- One arm of a parcel drone, from hub to rotor pod, with the leads inside. The price allows no special tooling at 80 a year.
- Datum: middle of the two root clamps, x outward along the arm.
- Root clamps at x = ±25 mm, each 8 mm thick. A bonded sleeve reinforces the root as far as x = 95 mm. A clocking screw comes from below at x = 23 mm and needs a 3.5 mm hole.
- Pod centre at x = 480 mm; clamps at 435 and 525 mm, bored to suit the arm, between plates 40 mm apart. A 3 mm pin rises from the inner clamp.
- A lamp holder plugs into the outer end at x = 530 mm.
- Leads leave on both sides at x = 408 mm, through grommets for 13 mm holes.
- A liner, 26.9 mm outside with a 1.2 mm wall, is bonded inside from x = 390 to 444 mm, under the wire holes and the inner pod clamp. Its holes for leads and pin match the arm's.
- Loads at the pod: 65 N up in flight, 130 N down on landing.
- Salt air.

The arm is a cantilever whose worst bare section is the sleeve's edge, 385 mm from the pod. I take stock 7075 tube, 28.575 mm outside with a 0.7 mm wall, sawn to 565 mm, drilled in a jig and anodised. The landing load gives 130 x 385 / 417 = 120 MPa there, far below yield, and full thrust bends the part beyond the sleeve by about 3 mm. One arm weighs about 97 g.

It starts at x = -35 mm, just past the inner root clamp, and ends level with the lamp holder. The 13 mm wire holes are in the sides, near the neutral axis for up-and-down bending. The two small holes face down: 3.5 mm for the clocking screw and 3.1 mm for the pod's pin. Both are drilled in the same jig, so they set the pod's rotation against the hub.

The model, in build123d:

```python
"""Arm tube."""

import math
from functools import cache
from build123d import *

def cos(angle):
    return math.cos(math.radians(angle))


def tan(angle):
    return math.tan(math.radians(angle))


TUBE_WALL = 0.7
DOWEL = 3
DIHEDRAL = 8
ARM_D, SLEEVE_D = 28.575, 31.75
ROOT_SPAN = 25
ARM_START = -35
POD_AT = 480
POD_END = 50
ROOT_LOCK_HOLE = 3.5  # for the screw that clocks an arm
ROOT_LOCK_AT = ROOT_SPAN / cos(DIHEDRAL) - SLEEVE_D / 2 * tan(DIHEDRAL)
POD_CLAMPS = (-45, 45)
WIRE_HOLE = 13
WIRE_HOLE_AT = -72


def tube(d, wall, start, end, holes=()):
    """A length of tube along x; holes: (x, diameter, the way that they face)."""
    with BuildPart() as piece:
        with BuildSketch(Plane.YZ.offset(start)):
            Circle(d / 2)
            Circle(d / 2 - wall, mode=Mode.SUBTRACT)
        extrude(amount=end - start)
        for x, size, way in holes:
            with BuildSketch(Plane((x, 0, 0), z_dir=way)):
                Circle(size / 2)
            extrude(amount=d, mode=Mode.SUBTRACT)
    return piece.part


SLEEVE_HOLES = [(ROOT_LOCK_AT, ROOT_LOCK_HOLE, (0, 0, -1))]
LINER_HOLES = [(POD_AT + POD_CLAMPS[0], DOWEL + 0.1, (0, 0, -1))] + [(POD_AT + WIRE_HOLE_AT, WIRE_HOLE, (0, s, 0)) for s in (-1, 1)]
ARM_HOLES = SLEEVE_HOLES + LINER_HOLES


@cache
def make_arm_tube():
    return tube(ARM_D, TUBE_WALL, ARM_START, POD_AT + POD_END, ARM_HOLES)


result = make_arm_tube()
```
